We need the low wall that closes the rear of a driverless truck round its steered drive wheel. Sizes in mm from the load axle's middle (x rearward, y sideways) and the floor (z).

- It welds to a bulkhead whose rear face is x = 1150; the body there is 930 wide.
- The drive unit sweeps a circle of radius 188 about x = 1432, y = 0.
- No point may lie more than 1,900 from the load axle's middle.
- A scanner panel 396 wide, from z = 45 to 233, sits centred in the rear wall.
- Inside, a shelf on each side at z = 290 to 300 hangs about 160 kg of ballast on the wall and the bulkhead.
- Sloping covers start from the side walls at z = 310.
- Floor clearance at least 40.
- It takes knocks from pallets. Our press brake bends up to 10 mm plate.
- 200 a year.

One strip of 10 mm S235 goes round the whole bay, laser-cut flat and bent four times. Ten millimetres is the most the brake takes, and the wall has to stand knocks and carry ballast, so I use all of it.

The rear wall's inner face is at x = 1630, 10 mm beyond the sweep of the drive unit. Each rear corner is a 45° facet taking 170 mm off both sides. That brings the farthest point to about 1,663 mm from the axle's middle, where a square corner would reach 1,705 mm. The inside bend radius is 40 mm, four times the thickness.

The wall starts 45 mm above the floor. Its sides stop at z = 310 for the sloping covers, then rise to 340 round the corners and across the back. The scanner opening is 400 mm wide and reaches z = 235, 2 mm clear of the panel at each side and above. A strip 105 mm high remains over it and keeps the two halves joined.

The model, in FreeCAD:

```python
"""Skirt."""

import FreeCAD as App
import Part
from FreeCAD import Vector
from math import radians, tan

EDGE_BREAK = 0.25  # chamfer on the cut edges
BODY_HALF = 465
FLOOR_GAP = 45
BULKHEAD_X, BULKHEAD_T = 1130, 20
BAY_X = BULKHEAD_X + BULKHEAD_T
REAR_X, SKIRT_T, SKIRT_R, SKIRT_CORNER = 1640, 10, 40, 170
SKIRT_LOW, SKIRT_TOP = 310, 340
OPENING_HALF, OPENING_TOP = 200, 235
Z = Vector(0, 0, 1)
SIDES = (-1, 1)  # left, right


def symmetric(*half):
    """The corners of an outline from its half on one side of the x axis."""
    return [*half, *((x, -y) for x, y in reversed(half))]


def folded(inset, r):
    """The block inside the bent sheet's outer face, moved in by inset, with bend radius r."""
    side, rear = BODY_HALF - inset, REAR_X - inset
    corner = SKIRT_CORNER - inset * (1 - tan(radians(22.5)))
    half = [(BAY_X, side), (rear - corner, side), (rear, side - corner)]
    points = [Vector(x, y, FLOOR_GAP) for x, y in symmetric(*half)]
    block = Part.Face(Part.makePolygon(points + points[:1])).extrude(Z * (SKIRT_TOP - FLOOR_GAP))
    middle = (FLOOR_GAP + SKIRT_TOP) / 2
    bends = [e for e in block.Edges if abs(e.CenterOfMass.z - middle) < 1 and e.CenterOfMass.x > BAY_X + 1]
    return block.makeFillet(r, bends)


def is_square(edge):
    """Whether an edge of the skirt is a square one, not a bend line or a shallow corner."""
    box, center = edge.BoundBox, edge.CenterOfMass
    if center.x < BAY_X + 0.01:
        return True
    if max(box.XLength, box.YLength) < 0.01:  # upright: the opening's sides, not the bend lines
        return abs(center.y) < OPENING_HALF + 1
    if abs(edge.Length - SKIRT_T) < 0.01:  # across the sheet: only the opening's lower corners
        return center.z < FLOOR_GAP + 0.01
    return True


def make_skirt(edge=EDGE_BREAK):
    bend = (SKIRT_R + SKIRT_T) * tan(radians(22.5))
    skirt = folded(0, SKIRT_R + SKIRT_T).cut(folded(SKIRT_T, SKIRT_R))

    for s in SIDES:  # the sides are lower, and rise on the corners
        origin = Vector(REAR_X - SKIRT_CORNER, s * BODY_HALF, 0)
        along = Vector(1, -s, 0).normalize()
        normal = Vector(-s, -1, 0).normalize()
        corners = [(-300, SKIRT_LOW), (bend + 1, SKIRT_LOW), (bend + 36, SKIRT_TOP), (-300, SKIRT_TOP)]
        points = [origin + along * x + Z * z - normal * 300 for x, z in corners]
        skirt = skirt.cut(Part.Face(Part.makePolygon(points + points[:1])).extrude(normal * 600))

    opening = Part.makeBox(SKIRT_T, 2 * OPENING_HALF, OPENING_TOP, Vector(REAR_X - SKIRT_T, -OPENING_HALF, 0))
    upper = [e for e in opening.Edges
             if e.CenterOfMass.z > OPENING_TOP - 1 and abs(e.CenterOfMass.y) > OPENING_HALF - 1]
    skirt = skirt.cut(opening.makeFillet(12, upper)).removeSplitter().Solids[0]

    return skirt.makeChamfer(edge, [e for e in skirt.Edges if is_square(e)])


result = make_skirt()
Part.show(result)
```
